Between motor and ball screw of an indoor actuator, this part holds both on one axis at z 41 above the frame's underside, with x from the motor's face, for 1,500 units a year. The motor has a 40 mm flange, a 30 mm pilot and two M4 screws on a 46 mm circle, at 45°, the upper at +y and the lower at -y; a 25 mm coupling lies at x 13 to 41 and a 22 mm locknut at x 42 to 50, both worked from above, and two 12 × 28 × 8 bearings sit at x 58 to 74 behind a clamp plate with M3 screws at y ±10, 15 mm above and below the axis. The frame gives a seat at z 7.5, 42.2 mm wide with a true side at +y, M4 threads at x 19 and 45, y ±16, and a 4 mm dowel at x 32; a roof rests on top at z 62 (M4 at x 65.5, y ±15), and a crash pushes with 3,300 N toward the motor.

Motor pilot and bearing seat must share an axis, so both are bored in one block of 6061-T6, milled from bar. Two separate brackets would add their errors at the coupling.

The block is 76 mm long. A pocket from x 12 to 52, open above and at the sides, leaves a 12 mm motor plate and a 24 mm bearing wall, and gives keys a way to coupling and locknut. Its floor at z 21 is 7.5 mm below the coupling.

The bearing seat is 18 mm deep for 16 mm of bearings, so the clamp plate's rim can press on the outer rings. They bear on a shoulder with a 24 mm hole, 6 mm thick, which takes thrust toward the motor.

The side at +y sets the block square. The dowel stands in a cross slot 5 mm long and takes only the push along x, so side face and dowel don't fight. One spare M4 thread is in the motor plate's top.

CAD program (build123d, mm):

```python
"""Fixed support. Motor plate, coupling pocket and bearing wall in one; X = 0 is the motor's face."""

from math import cos, radians, sin, tan
from build123d import *

PITCH = {2: 0.4, 2.5: 0.45, 3: 0.5, 4: 0.7, 5: 0.8, 6: 1.0}
CLEAR = {2: 2.4, 2.5: 2.9, 3: 3.4, 4: 4.5, 5: 5.5}
DRILL_POINT = 140
LEAD_IN = 0.5
AXIS_Z = 41  # screw and motor
SEAT_Z = 7.5
COVER_SCREW_XS, COVER_SCREW_Y = (211.5, 520), 15
COVER_TAP = (4, 8, 10)
RAIL_W = 42
MOTOR_X = 146  # the motor's face; this and COVER_SCREW_XS are measured from the frame's motor end
PILOT_D = 30
MOTOR_PCD = 46
MOTOR_HOLES = [(s * MOTOR_PCD / 2 * cos(radians(45)), s * MOTOR_PCD / 2 * sin(radians(45))) for s in (-1, 1)]
SUPPORT_W, SUPPORT_TOP_Z, FOOT_Z = RAIL_W, 62, 21
FIXED_L, MOTOR_PLATE_T, BEARING_WALL_T = 76, 12, 24
FIXED_SCREWS = [(x, s * 16) for x in (19, 45) for s in (-1, 1)]
FIXED_DOWELS = [(32, 0)]
SPARE_HOLE, SPARE_TAP = (MOTOR_PLATE_T / 2, -COVER_SCREW_Y), (4, 6, 8)  # a spare cover thread in the motor plate
FIXED_BEARING = (12, 28, 8)
FIXED_BORE_DEPTH, FIXED_SHOULDER_D = 18, 24
DOWEL_D = 4
DOWEL_SLIP = 0.06
DOWEL_SLOT_L = 5
RETAINER_HOLES, RETAINER_TAP = [(a * 10, b * 15) for a in (-1, 1) for b in (-a, a)], (3, 7, 8.5)
EDGE = 0.3


def rod(d, start, end, mode=Mode.ADD):
    """A cylinder along Z of each current location."""
    with Locations((0, 0, (start + end) / 2)):
        Cylinder(d / 2, abs(end - start), mode=mode)


def cone(d_start, d_end, start, end, mode=Mode.ADD):
    with Locations((0, 0, (start + end) / 2)):
        Cone(d_start / 2, d_end / 2, end - start, mode=mode)


def block(xs, ys, zs, mode=Mode.ADD):
    with Locations(tuple(sum(span) / 2 for span in (xs, ys, zs))):
        Box(*[abs(b - a) for a, b in (xs, ys, zs)], mode=mode)


def centred(size):
    return -size / 2, size / 2


def drilled(d, depth):
    """A blind hole with its drill point, down from each current location."""
    rod(d, -depth, 0, Mode.SUBTRACT)
    cone(0, d, -depth - d / 2 / tan(radians(DRILL_POINT / 2)), -depth, Mode.SUBTRACT)


def tapped(size, thread, depth):
    drilled(size - PITCH[size], depth)
    rod(size, -thread, 0, Mode.SUBTRACT)


def bored(d, depth, lead_in=LEAD_IN):
    """A flat-bottomed seat with a lead-in."""
    rod(d, -depth, 0, Mode.SUBTRACT)
    cone(d, d + 2 * lead_in, -lead_in, 0, Mode.SUBTRACT)


def facing(way, x=0, y=0, z=0):
    """A place whose Z points that way."""
    turn = {"+X": (0, 90, 0), "-X": (0, -90, 0), "+Y": (-90, 0, 0), "-Y": (90, 0, 0), "+Z": (0, 0, 0), "-Z": (180, 0, 0)}
    return Location((x, y, z), turn[way])


def dowel_slots(places, grow=0.0):
    with BuildSketch(Plane.XY.offset(SEAT_Z)) as slots, Locations(places):
        SlotOverall(DOWEL_SLOT_L + 2 * grow, DOWEL_D + DOWEL_SLIP + 2 * grow, rotation=90)
    return slots.sketch


def support_holes(screws, dowels, cover_x):
    """Screw holes and dowel slots through a support's foot, and the top cover's threads."""
    with Locations(screws):
        rod(CLEAR[4], SEAT_Z, FOOT_Z, Mode.SUBTRACT)
    extrude(dowel_slots(dowels), FOOT_Z - SEAT_Z, mode=Mode.SUBTRACT)
    extrude(dowel_slots(dowels, EDGE), EDGE, taper=45, mode=Mode.SUBTRACT)
    with Locations([(cover_x, s * COVER_SCREW_Y, SUPPORT_TOP_Z) for s in (-1, 1)]):
        tapped(*COVER_TAP)


with BuildPart() as support:
    block((0, FIXED_L), centred(SUPPORT_W), (SEAT_Z, SUPPORT_TOP_Z))
    chamfer(support.edges().filter_by(Axis.X).group_by(Axis.Z)[0], EDGE)
    block((MOTOR_PLATE_T, FIXED_L - BEARING_WALL_T), centred(SUPPORT_W), (FOOT_Z, SUPPORT_TOP_Z), Mode.SUBTRACT)
    with Locations(facing("-X", 0, 0, AXIS_Z)):
        bored(PILOT_D, MOTOR_PLATE_T)
    with Locations([facing("+X", 0, y, AXIS_Z + z) for y, z in MOTOR_HOLES]):
        rod(4, 0, MOTOR_PLATE_T, Mode.SUBTRACT)
    with Locations(facing("+X", FIXED_L, 0, AXIS_Z)):
        bored(FIXED_BEARING[1], FIXED_BORE_DEPTH)
        rod(FIXED_SHOULDER_D, -BEARING_WALL_T, 0, Mode.SUBTRACT)
    with Locations([facing("+X", FIXED_L, y, AXIS_Z + z) for y, z in RETAINER_HOLES]):
        tapped(*RETAINER_TAP)
    support_holes(FIXED_SCREWS, FIXED_DOWELS, COVER_SCREW_XS[0] - MOTOR_X)
    with Locations((*SPARE_HOLE, SUPPORT_TOP_Z)):
        tapped(*SPARE_TAP)

result = support.part
```
